- Connects a bought wheel to its driven axle on a greenhouse robot; 48 a year.
- Datum: the wheel's seat on the axle's line, outward positive, mm.
- Wheel: steel disc 4 mm thick, centre hole 60, four M10 bolts on a 90 circle, 16 mm long.
- Axle: 25 mm diameter, ends at +24, with an M8 thread in its end for a screw and a 32 mm washer that pull this part inward.
- It stops against a sleeve of 30 mm diameter at −14. A fixed bearing housing, 60 mm across, ends at −16.
- Key: 8 mm wide, from −13 to +19, standing 3 mm out of the axle.
- Load: 80 N m peak torque, 900 N wheel load, side forces in turns.
- Mud and water.

The hub is round but for its keyway and four threads, so it is turned from both ends, tapped on the mill and broached. The key and the wheel bolts load it in small spots, which is why I take 7075-T6.

At 80 N m the key presses with 80 / 0.0125 = 6.4 kN. Its straight flanks are 24 mm long and at least 3 mm high, which gives 89 MPa at most. The keyway runs right through, as the broach needs.

The flange is 112 mm across and 12 thick, exactly what a 16 mm bolt reaches behind the 4 mm disc. A pilot of 59.8 mm, 7 mm high, centres the wheel, so the bolts only clamp.

From −14 to −12 a narrow boss, 46 mm across, stands against the sleeve and keeps the flange 4 mm clear of the bearing housing. The outer end reaches +26, 2 mm past the axle, so the washer pulls on the hub and not on the axle. The bore has 0.02 mm of play.

CAD program (FreeCAD, mm):

```python
"""Hub. z runs outward along the axle; the wheel's seat, the brief's datum, lies at z = 514."""

import FreeCAD as App
import Part
from FreeCAD import Vector

LEAD = 0.5  # lead-in chamfer of bores and spigots
BALL = {6005: (25, 47, 12), 6701: (12, 18, 4), 6702: (15, 21, 4), 6704: (20, 27, 4), 6803: (17, 26, 5), 6805: (25, 37, 7), 6806: (30, 42, 7)}
WHEEL_PCD = 90
WHEEL_FACE = 514
WHEEL_PILOT = 60
WHEEL_BALL = BALL[6005]
BEARING_U = 448
BEARING_SPACE = 16
HUB_SPACER = 12
BEARING_END = BEARING_U + 2 * WHEEL_BALL[2] + BEARING_SPACE
HUB_END = 540
KEY = dict(w=8, h=7, l=32, u=517, seat=4)  # DIN 6885


def half_section(*corners):
    """The (radius, height) section of a turned piece; a corner's third number is its chamfer."""
    points = []
    for before, corner, after in zip(corners[-1:] + corners[:-1], corners, corners[1:] + corners[:1]):
        at = Vector(corner[0], 0, corner[1])
        if len(corner) > 2:
            for to in (before, after):
                points.append(at + (Vector(to[0], 0, to[1]) - at).normalize() * corner[2])
        else:
            points.append(at)
    return Part.Face(Part.makePolygon(points + points[:1]))


def bolt_circle(pcd, count, z, start):
    return [App.Rotation(Vector(0, 0, 1), start + k * 360 / count).multVec(Vector(pcd / 2, 0, z)) for k in range(count)]


def drill(shape, places, d, depth):
    return shape.cut([Part.makeCylinder(d / 2, depth, p - Vector(0, 0, depth)) for p in places])


KEYWAY_TOP = WHEEL_BALL[0] / 2 + KEY["h"] - KEY["seat"] + 0.3

back, bore, pilot = BEARING_END + HUB_SPACER, WHEEL_BALL[0] / 2 + 0.01, WHEEL_PILOT / 2 - 0.1
section = half_section((bore, back, LEAD), (23, back, LEAD), (23, WHEEL_FACE - 12), (56, WHEEL_FACE - 12, 1), (56, WHEEL_FACE, 1), (pilot, WHEEL_FACE), (pilot, WHEEL_FACE + 7, 1), (24, WHEEL_FACE + 7),
                       (21, HUB_END, 1), (bore, HUB_END, LEAD))
hub = section.revolve(Vector(0, 0, 0), Vector(0, 0, 1), 360)
hub = hub.cut(Part.makeBox(KEYWAY_TOP, KEY["w"], HUB_END - back, Vector(0, -KEY["w"] / 2, back)))
hub = drill(hub, bolt_circle(WHEEL_PCD, 4, WHEEL_FACE, 0), 10, 12)

result = hub
Part.show(result)
```
